The front arm of a drone leaves its canopy through an open end, which needs a fairing that keeps out spray. The datum is the arm's axis where the canopy ends. The arm is a plain 50 mm tube. A foam gasket fills the opening and stands 0.5 mm proud; it is 133 mm wide at 55.5 mm below the axis and 103 mm wide at 39.5 mm above. The canopy is also open underneath, 55 mm below the axis, back to a wall at 127 mm. That gap is 132 mm wide at the front, 246 mm at 67 mm back and about 286 mm at the wall. Sensors below leave room down to 60 mm under the axis. Only rotor wash loads it. Forty are needed a year.

Two openings meet at this corner, so one piece covers both. A hollow shell starts at the gasket's face, with a rim 6 mm wide there but only about 4 mm thick square to the slope of the lower corners, and tapers over 40 mm to a round end on the tube. From its foot a 2 mm floor runs back under the canopy, widening with it and stopping 1 mm short of the wall. Its underside is 57.5 mm below the axis, clear of the sensors.

Inside, a sleeve with a 50.4 mm bore surrounds the tube along the whole shell. It gives the adhesive a long joint and leaves a 0.2 mm gap all round. A 66 mm collar finishes the front.

The shell blends from a near-rectangle to a round and carries an undercut floor. Sintered PA12 makes that without a mould, which forty pieces a year would not repay. The shell is open at the back, so loose powder comes out. It is then painted.

Every joint has to keep out spray. A rim only 3 mm wide would start 40 mm above the axis and miss the gasket by 0.5 mm along the top, and by up to 0.8 mm on the upper sides. At 6 mm the rim laps over the gasket by at least 2 mm. The floor lies 0.5 mm below the canopy's edge and 1 mm short of the wall. Each side of the floor therefore carries a strip of closed-cell foam, 6 mm wide and 1 mm thick, laid 1 mm over its edge for the canopy to press on. A bead of PU sealant fills the gap at the wall, and also holds the floor's free end. The wall is only 257 mm wide, so at each end the bead runs on for 15 mm, across the open corner between the floor and the foam seal on the body's side. It cures before the canopy goes on, which would otherwise stick to it. If the shell ended 0.5 mm short of the collar, a slit 5 mm deep would hold powder and spray, so the shell runs on to the collar and stands at least 0.5 mm out round it.

The part in build123d (millimetres):

```python
"""Nose."""

from build123d import *

FIT = 0.4  # glue gap on a diameter, for a sintered seat
ARM_Z = 1000
ARM_D = 50
NOSE_Y = -622
COLLAR_D = 64
CHIN_Y = -495
RIM_Z = 945


def at(x, y, z, up=(0, 0, 1), ahead=None):
    """A place whose z points along up and whose x points along ahead."""
    return Location(Plane((x, y, z), x_dir=ahead or ((0, 1, 0) if up[0] else (1, 0, 0)), z_dir=up))


def both_sides(half):
    return half + [(-x, y) for x, y in reversed(half)]


def outline(points, radius=0, plane=Plane.XY):
    """A polygon with rounded corners."""
    with BuildSketch() as sketch:
        with BuildLine():
            Polyline(*points, close=True)
        make_face()
        if radius:
            fillet(sketch.vertices(), radius)
    face = sketch.face()
    return plane * (face if face.normal_at().Z > 0 else -face)


def turned(outside, inside=()):
    """A body of revolution about z. Both profiles are (diameter, z), from the bottom up."""
    back = list(reversed(inside)) or [(0, outside[-1][1]), (0, outside[0][1])]
    with BuildPart() as body:
        revolve(outline([(d / 2, z) for d, z in [*outside, *back]], plane=Plane.XZ), Axis.Z)
    return body.part


def rod(d, length):
    """A round cutter or pin, up from z = 0."""
    return Solid.make_cylinder(d / 2, length)


def end_fairing(low, length):
    """Closes an end of the canopy round its arm: x runs out along the arm, from the canopy's edge."""
    def shell(rim, inset, start, end):  # moved in by rim at its start and by inset at its end
        with BuildPart(mode=Mode.PRIVATE) as body:
            loft([outline(both_sides([(66 - rim, low + rim), (56 - rim, 43 - rim)]), 20 - rim, Plane.YZ.offset(start)),
                  outline(both_sides([(33 - inset, max(low, -35) + inset), (33 - inset, 34 - inset)]), 30 - inset, Plane.YZ.offset(end))])
        return body.part
    with BuildPart() as fairing:
        add(shell(0, -0.5, 0.5, length + 0.5))  # meets the collar, and stands out round it
        add(shell(6, 3, 0.5, length - 3), mode=Mode.SUBTRACT)  # leaves a rim that laps over the gasket
        add(at(0.5, 0, 0, (1, 0, 0)) * turned([(ARM_D + 6, 0), (ARM_D + 6, length), (COLLAR_D + 2, length), (COLLAR_D + 2, length + 3), (COLLAR_D - 2, length + 6)]))
        add(at(0, 0, 0, (1, 0, 0)) * rod(ARM_D + FIT, 2 * length), mode=Mode.SUBTRACT)
    return fairing.part


low = RIM_Z - ARM_Z - 2.5
with BuildPart() as nose:
    add(end_fairing(low, 40))
    extrude(outline([(NOSE_Y - y, x) for x, y in both_sides([(44, NOSE_Y - 2), (66, NOSE_Y), (123, -555), (143, CHIN_Y - 1)])], plane=Plane.XY.offset(low)), 2)  # closes the underside, with foam strips along its sides and sealant at the wall

result = nose.part
```
